A 0.26 kg battery pack stands in a robot's trunk above a metal floor with nuts in it. It needs a soft footing at three places: left, middle and right. Six pads a year.

- The pack's underside is 5 mm above the floor. It is 110 long across the robot and 33 deep.
- Footings are centred 49 mm apart along the pack.
- Two straps, 12 wide, pass under the pack 30 mm either side of its middle.
- At each outer footing a nut, 6.3 across and 1.5 high, stands 7 mm forward of the footing's centre and 4 mm further out. It must never touch the pack.
- The robot falls often, and the pads must stay put when the pack is lifted out.

The pack's soft skin over a hard nut is the danger, so the pad fills the whole 5 mm gap and keeps the pack 3.5 above the nut.

It is firm foam, 32 × 24, with the corners rounded to 3. The 32 nearly matches the depth of the pack. The 24 leaves 25 mm between neighbouring pads, enough for a 12 mm strap. The weight of 2.6 N spread over three pads is under 2 kPa, so the foam hardly settles.

A 7.5 mm hole lets the nut through with 0.6 all round. Turned over, the same pad fits the other side, and in the middle its hole is simply spare. One shape for three places is easy to cut by laser and can't be mixed up. The pads are glued to the floor.

The part in build123d (millimetres):

```python
"""Floor pad. Firm foam under the pack, which it keeps 3.5 above the clinch nut in its hole; the middle one's hole is spare."""

from build123d import *

SHEET = 2
CHEEK_SCREWS = [(-31, 53), (-2, 53)]
BATTERY = (110, 34, 33)
BATTERY_Z = 24
FLOOR_PAD, FLOOR_PAD_X, FLOOR_PAD_PITCH, FLOOR_PAD_HOLE = (32, 24), -9, 49, 7.5  # the pack stands on three pads, between which its straps pass
FLOOR_PAD_T = BATTERY_Z - BATTERY[1] / 2 - SHEET

nut_x, nut_y = CHEEK_SCREWS[-1]
with BuildPart() as pad:
    with BuildSketch():
        RectangleRounded(*FLOOR_PAD, 3)
        with Locations((nut_x - FLOOR_PAD_X, nut_y - FLOOR_PAD_PITCH)):
            Circle(FLOOR_PAD_HOLE / 2, mode=Mode.SUBTRACT)
    extrude(amount=FLOOR_PAD_T)

result = pad.part
```
